The upper body of a patrol robot stands on one upright tube, which must be joined to the frame and come off again.

- The tube is aluminium 6061, 80 outside and 76 inside. Its axis is the datum.
- The frame offers four M8 threads, 60 to either side of the axis and 67 ahead and behind. Their heads are 16 across and stand 1.5 above the tubes.
- Electronics leave room from 104 ahead to 84 behind.
- Worst load: 100 N in any direction at the robot's top, 825 above the threads' heads. The cameras above want a stiff stand.
- Total mass is critical.
- Dry bay, 150 a year.

The pull makes a moment of 83 N m. When it acts along a diagonal, one screw takes about 460 N, on an arm of 50 mm from the tube's wall. An 8 mm plate is about 75 mm wide there, so it bends with 460 × 50 / 805 = 29 MPa. That is low even for 6061 softened by welding, and leaves the joint stiff.

The plate is laser-cut from the tube's own alloy, so that the two can be welded. A full 160 mm square would weigh 550 g. The load only runs from the tube to the four corners, so a scallop of 50 mm radius is cut from each side, which saves 130 g and still leaves 15 mm outside the tube. A 68 mm hole in the middle saves 80 g more and keeps a 4 mm ledge inside the tube's bore. The screw holes are 9 mm, for the scatter of the welded frame.

CAD program (build123d, mm):

```python
"""Column foot."""

from build123d import *

SIDES = (1, -1)  # left, right
CLEAR = {3: 3.4, 4: 4.5, 5: 5.5, 6: 6.6, 8: 9}  # clearance holes, ISO 273
CROSS_Y = 67
COLUMN_D = 80
COLUMN_WALL = 2
FOOT = 160
FOOT_T = 8
FOOT_BOLT_X = 60
FOOT_SCALLOP = (50, 105)  # radius and centre


def corners(w, h):
    return [(x * w / 2, y * h / 2) for x in SIDES for y in SIDES]


FOOT_BOLTS = corners(2 * FOOT_BOLT_X, 2 * CROSS_Y)
COLUMN_BORE = COLUMN_D - 2 * COLUMN_WALL

with BuildPart() as foot:
    with BuildSketch():
        RectangleRounded(FOOT, FOOT, 12)
        with PolarLocations(FOOT_SCALLOP[1], 4):
            Circle(FOOT_SCALLOP[0], mode=Mode.SUBTRACT)
        Circle(COLUMN_BORE / 2 - 4, mode=Mode.SUBTRACT)
        with Locations(*FOOT_BOLTS):
            Circle(CLEAR[8] / 2, mode=Mode.SUBTRACT)
    extrude(amount=FOOT_T)

result = foot.part
```
